A vise body turns on a round base, and this part is the pivot that keeps the two together. It must never clamp them; a separate lock does that.

Heights are from the bench top. The base has a 25 mm bore. Below the bore is a recess 42 mm wide, whose seat is at height 14; nothing may touch the bench. The body's foot rests on the base at height 46 and has an M16 × 2 thread, 29 mm deep, on the same axis. The part is fitted from below before the vise is bolted down, and then can't be reached.

If someone pushes down with 400 N on the screw's head at full opening, the foot tips on its rim and pulls this part upward with about 1.4 kN. The joint turns by hand, now and then, with oil and fine filings about. One per vise, 2,000 a year.

To hold without clamping, the bolt tightens against the body and not against the base. Its shoulder is 32.2 mm long, while the base is 32 mm between recess and foot. Screwed up hard, it leaves 0.2 mm of running play.

The shoulder is 24.9 mm across and turns in the 25 mm bore, so it also centres the body. The head is 38 mm across and 11 high; in the 14 mm deep recess it stays 2.8 mm clear of the bench. A 5 mm slot drives it.

Beyond the shoulder are 25 mm of M16, of which the first 4 are a 13 mm relief, so that the shoulder seats fully. The relief is the weakest section: 1.4 kN / 133 mm² = 11 MPa.

It is turned and threaded from C45 bar, then slotted. As it can't be reached later, it goes in with thread-locking compound.

The model, in CadQuery:

```python
"""Centre bolt. Its shoulder seats on the body and leaves the base free; z = 0 is under the head."""

import cadquery as cq

PLAY = 0.2
BASE_H = 46
HUB_BORE = 25
HUB_SEAT = 14
CENTRE_THREAD = 16
CENTRE_THREAD_L = 25
CENTRE_RELIEF = 4
CENTRE_HEAD_D, CENTRE_HEAD_H, SLOT, SHOULDER_L = 38, 11, 5, BASE_H - HUB_SEAT + PLAY


def shaft(bore):
    """Radius of what runs in a bore: the play comes off the shaft."""
    return bore / 2 - 0.05


head, r, root = CENTRE_HEAD_D / 2, CENTRE_THREAD / 2, CENTRE_THREAD / 2 - 1.5
relief, tip = SHOULDER_L + CENTRE_RELIEF, SHOULDER_L + CENTRE_THREAD_L

bolt = (
    cq.Workplane("XZ")
    .polyline([(0, -CENTRE_HEAD_H), (head - 1, -CENTRE_HEAD_H), (head, 1 - CENTRE_HEAD_H), (head, 0), (shaft(HUB_BORE), 0), (shaft(HUB_BORE), SHOULDER_L),
               (root, SHOULDER_L), (root, relief), (r, relief), (r, tip - 1.5), (root, tip), (0, tip)])
    .close()
    .revolve(360, (0, 0), (0, 1))
)
slot = (
    cq.Workplane("XY", origin=(0, 0, -CENTRE_HEAD_H))
    .rect(2 * CENTRE_HEAD_D, SLOT)
    .extrude(SLOT)
)

result = bolt.cut(slot)
```
